On the rear of a robot joint's motor shaft sits a hub that carries a slipping brake disc, an encoder ring and a small bearing. Datum: its front end, against the shaft's Ø25 shoulder, which ends flush with the rear bearing; z rearward.

- Shaft: Ø18.98 up to z = 18.1, with two flats 0.4 deep at 180° and 270°, from z = 14.1 to its end.
- Brake disc with linings: 3.6 thick, Ø28, bore 22.1, its rear face at z = 14.1. It turns on the hub when it slips, at 2 N·m.
- In front of it: a 1.5 mm pressure ring that turns with the hub but slides, a wave spring (bore 22.6, 230 N at 2 mm) and a 1 mm shim, bore 22. They need a stop.
- Encoder ring: bore 25.06, z = 18.6 to 22.6.
- Wire-tube bearing: Ø21 x 4, in the same place.

Speed 2,525 rpm. 12,000 a year.

All seats share one axis and must run true at 2,525 rpm, so I turn the hub and grind its fits. Between the Ø19 bore and the disc's bore there is only a 1.5 mm sleeve, and two flats thin it to 0.9 mm. 42CrMo4 bears that.

The disc presses against a Ø30 flange, which covers its linings. At the sleeve's front a groove from z = 4.8 to 6.1 takes a circlip as the spring's stop. The stack's thicknesses then set the 2 mm spring height, and nobody adjusts it. Two flats, 20.8 mm apart, turn the pressure ring with the hub and let it slide.

Two M2.5 threads through the flange, 90° apart, hold set screws on the shaft's flats. Slipping at 2 N·m loads them with about 220 N together. Behind the flange a Ø25 spigot carries the encoder ring, bored Ø21 inside for the bearing, so both fit in the same 4 mm.

The part in build123d (millimetres):

```python
"""Large brake hub, drawn in its joint's frame: its front end, the brief's z = 0, lies at z = 21.2, and +z is rearward."""

from collections import namedtuple
from functools import cache
from math import hypot, sqrt
from build123d import *

SLIP = 0.03
SPIGOT_PLAY = 0.12
BEARING_TIGHT = 0.01
DISC_UNDER = 0.3
CORD_CORNER = 1.4
CAP_LAP = 1.8
FLANGE_PROUD = 1  # the output flange stands out of the port and carries the sliding ring
BOARD_POST = 20
BRAKE_SUNK = 0.5
LINING_T = 0.8
PRELOAD_T = 1.5
SHIM_T = 1
HUB_FLANGE = 4.5
HUB_SCREW = 2.5
HUB_SCREW_ANGLES = (180, 270)
PIN_LENGTH = 8.5
PIN_STROKE = 2.5
ROD_OFFSET = 2.7
RING_HUB = 6.7
SEAL_STOP, BRIM_GAP = 1, 0.2  # the seal ring's wall behind its lip seal, and the gap between its brim and the housing
WaveSpring = namedtuple("WaveSpring", "bore d t turns free fitted newtons")
ORing = namedtuple("ORing", "bore cord")
Circlip = namedtuple("Circlip", "t groove groove_w back lug lug_w gap hole")  # DIN 471


def spaced(count, start=0.0):
    return [start + 360 * k / count for k in range(count)]


def cornered(cord):
    """How far the middle of an O-ring lies from both faces of its corner."""
    return cord * CORD_CORNER * (1 - sqrt(0.5))


class Module:
    """The levels along a module's axis that follow from its sizes."""

    def __init__(m):
        m.face_z = m.mate_z - m.recess
        m.disc_z = m.face_z + DISC_UNDER
        m.keyhole_t = m.recess + FLANGE_PROUD
        m.ring_z = m.mate_z + m.gap
        m.inner_z = m.spline_z + m.spline_w
        m.outer_z = m.inner_z + m.main_seal[2] - 0.5
        m.seal_z = m.outer_z - SEAL_STOP - m.main_seal[2]
        m.brim_z = m.front_z - BRIM_GAP
        m.hat_z = m.inner_z + m.main_bearing[2]
        m.wall_z = m.hat_z + m.hat_t
        m.front_bearing_z = m.wall_z + m.shaft_seal[2] + 1.5
        m.seat_z = m.plate_z - m.plate_t
        m.floor_z = m.plate_z - m.cup_depth
        m.spring_z = m.floor_z - 1.5
        m.hub_z = m.spring_z - m.bearing_spring.fitted
        m.rear_bearing_z = m.hub_z - m.rear_bearing[2]
        m.flange_z = m.plate_z - BRAKE_SUNK + LINING_T
        m.toothed_z = m.plate_z - BRAKE_SUNK - m.brake_t
        m.preload_z = m.toothed_z - LINING_T - PRELOAD_T
        m.shim_z = m.preload_z - m.clutch_spring.fitted - SHIM_T
        m.clip_z = m.shim_z - m.clip.t
        m.flats = m.clip.groove - 0.2
        m.pin_z = m.plate_z - BRAKE_SUNK - PIN_STROKE - PIN_LENGTH
        m.boss_z = m.pin_z + PIN_LENGTH - 0.2
        m.well_z = m.pin_z - 0.5
        m.under_z = m.well_z - 1
        m.encoder_z = (m.flange_z + HUB_FLANGE, m.flange_z + HUB_FLANGE + m.tube_bearing[2])
        m.shaft_end_z = m.encoder_z[0] - 0.5
        m.board_z = m.plate_z + BOARD_POST
        m.tube_end_z = m.encoder_z[1] + RING_HUB
        m.post_z = m.plate_z + m.cap_post
        m.rim_z = m.skirt_z + CAP_LAP
        m.solenoid_r = m.pin_r + ROD_OFFSET
        m.gear_angles = spaced(m.gear_screws, 180 / m.gear_screws)
        m.spline_screw_r = m.spline_r + 0.3
        m.hat_cord_r = (m.hat_cord.bore + m.hat_cord.cord) / 2
        m.spline_cord_r = m.spline_cord.bore / 2 + cornered(m.spline_cord.cord)
        m.housing_cord_r = (m.housing_cord.bore - SPIGOT_PLAY) / 2 + cornered(m.housing_cord.cord)
        m.standoff_angles = [*m.board_angles, m.wire_clip_angle]


class Large(Module):
    name = "Large"
    barrel_d, port_d, port_x, wall = 118, 116, 69, 3
    front_z, mate_z, gap = -61, -71.5, 5  # the housing's end, the mating port's rim, the spanner gap
    step_z = (-26, -60.4)  # the curved step in the barrel: at its sides, at port and back
    skirt_z, skirt_d, cap_z, cap_round = 44, 122, 82.5, 10
    post_r, cap_angles, cap_pocket, cap_seat_z = 48.5, spaced(4, 45), 11, 78.5
    notched = False  # the position screw passes a hole in the port's rim, not a notch
    flange_d, recess, neck_d = 112, 7.5, 90
    screw, coupling_r, coupling_angles, coupling_length = 4, 50, spaced(12, 15), 14
    keyhole_d, twist, coupling_depth, position_depth, position_length = 8.6, 6.5, 10, 4, 10
    rib, rib_rings, rib_angles, pocket_x, window = 2.2, (20, 39), spaced(12, 15), 25, 16
    spline_z, spline_d, spline_w, spline_r, mesh_d, hat_t = -67, 85, 10, 38.5, 63.5, 3  # size 25 gear
    gear_screws, bearing_r, bearing_length, output_length, spline_spigot = 12, 51, 35, 25, 4.5
    hat_brim_d, hat_cord, spline_cord, housing_cord = 89, ORing(91, 1.5), ORing(68, 1), ORing(110, 1)
    cam_screw, cam_r, cam_length = 3, 16.25, 12
    main_bearing, front_bearing, rear_bearing = (68, 110, 20.7), (40, 52, 7), (25, 37, 7)
    main_seal, shaft_seal, nose_seal = (85, 95, 5), (38, 52, 5), (25, 32, 4)
    stator_d, stator_bore, stack, stator_z, end_turns, rotor_bore = 85, 63, 23, -10, 5.5, 42
    shaft_bore, tube_d, tube_bearing, grip_d = 16, 15, (15, 21, 4), 3.7
    disc_d, disc_t, disc_r, disc_screw, disc_length = 46, 2.4, 18.5, 3, 6
    plate_z, plate_t, plate_d, plate_angles, notch = 35, 5, 107, spaced(4, 30), 14
    cup_r, cup_depth, heat_angles, encoder_d, reader_r = 38.7, 10, (54, 126), 44, 43.5
    hub_bore, sleeve_d, hub_d, spigot_d, clip = 19, 22, 30, 25, Circlip(1.2, 21, 1.3, 2.8, 4.2, 4, 3.6, 2)
    brake_d, brake_t, spoke_root, spoke_tip, spoke_blend, pin_r = 28, 2, 5.5, 2.4, 6, 33.5
    clutch_spring = WaveSpring(22.6, 29.6, 0.45, 2, 3.15, 2, 230)  # slips at 2 N m, 202 at the joint
    motor_angle, reader_angle, solenoid_angle, wire_clip_angle = 90, 180, 270, -12
    board_d, board_r, board_angles, cap_post = 104, 48, spaced(4, 60), 40
    sockets = {"J1": (22, -11, 90), "J2": (-12, -28, 180), "J3": (34, 8, 90), "J4": (12, -22, 0), "J5": (0, 19, 0), "J6": (-36, 0, 90), "J7": (11, -38, 0),
               "J8": (-14, 27, 0)}  # x, y, turn
    bearing_spring = WaveSpring(30.6, 36.6, 0.5, 3, 4, 2.3, 250)  # against 166 N of the wave generator's thrust
    rated, peak, speed = 140, 207, 150


LARGE = Large()


def broken(corners):
    """The points (r, z) of a half section; a third number is a chamfer on that corner."""
    points = []
    for before, corner, after in zip(corners[-1:] + corners[:-1], corners, corners[1:] + corners[:1]):
        r, z = corner[:2]
        for other in (before, after) if len(corner) == 3 else ():
            share = corner[2] / hypot(other[0] - r, other[1] - z)
            points.append((r + (other[0] - r) * share, z + (other[1] - z) * share))
        if len(corner) == 2:
            points.append(corner)
    return points


def outline(corners, plane=Plane.XZ):
    with BuildSketch(plane) as sketch:
        with BuildLine():
            Polyline(*broken(corners), close=True)
        make_face()
    return sketch.sketch


def ring(bore, d, z0, z1, edge=None):
    """The half section of a plain ring."""
    corners = [(bore / 2, z0), (d / 2, z0), (d / 2, z1), (bore / 2, z1)]
    return [(*c, edge) for c in corners] if edge else corners


def around(r, angles, z=0):
    return [Rot(0, 0, a) * Pos(r, 0, z) for a in angles]


RADIAL = Rot(0, 90, 0)
STANDING = (Align.CENTER, Align.CENTER, Align.MIN)
BESIDE = (Align.MIN, Align.CENTER, Align.MIN)


def brake_hub_section(m):
    """A sleeve for the clutch, the flange that it presses on, and a spigot for the encoder's ring and the wire tube's bearing."""
    bore, sleeve, flange, spigot, seat = (d / 2 for d in (m.hub_bore, m.sleeve_d - SLIP, m.hub_d, m.spigot_d, m.tube_bearing[1] - BEARING_TIGHT))
    back, end = m.encoder_z
    return [(bore, m.hub_z, 0.3), (sleeve, m.hub_z, 0.3), (sleeve, m.flange_z), (flange, m.flange_z, 0.2), (flange, back, 0.2), (spigot, back),
            (spigot, end, 0.3), (seat, end, 0.3), (seat, back), (bore, back)]


def hub_screws(m, r):
    return [at * RADIAL for at in around(r, HUB_SCREW_ANGLES, m.flange_z + HUB_FLANGE / 2)]


@cache
def make_brake_hub(m):
    with BuildPart() as hub:
        revolve(outline(brake_hub_section(m)), Axis.Z)
        revolve(outline(ring(m.clip.groove, m.hub_d, m.clip_z, m.clip_z + m.clip.groove_w)), Axis.Z, mode=Mode.SUBTRACT)
        with Locations(*around(m.flats / 2, (0, 180), m.hub_z)):
            Box(2, m.sleeve_d, m.toothed_z - m.hub_z, align=BESIDE, mode=Mode.SUBTRACT)
        with Locations(*hub_screws(m, 0)):
            Cylinder(HUB_SCREW / 2, m.hub_d, align=STANDING, mode=Mode.SUBTRACT)
    return hub.part


result = make_brake_hub(LARGE)
```
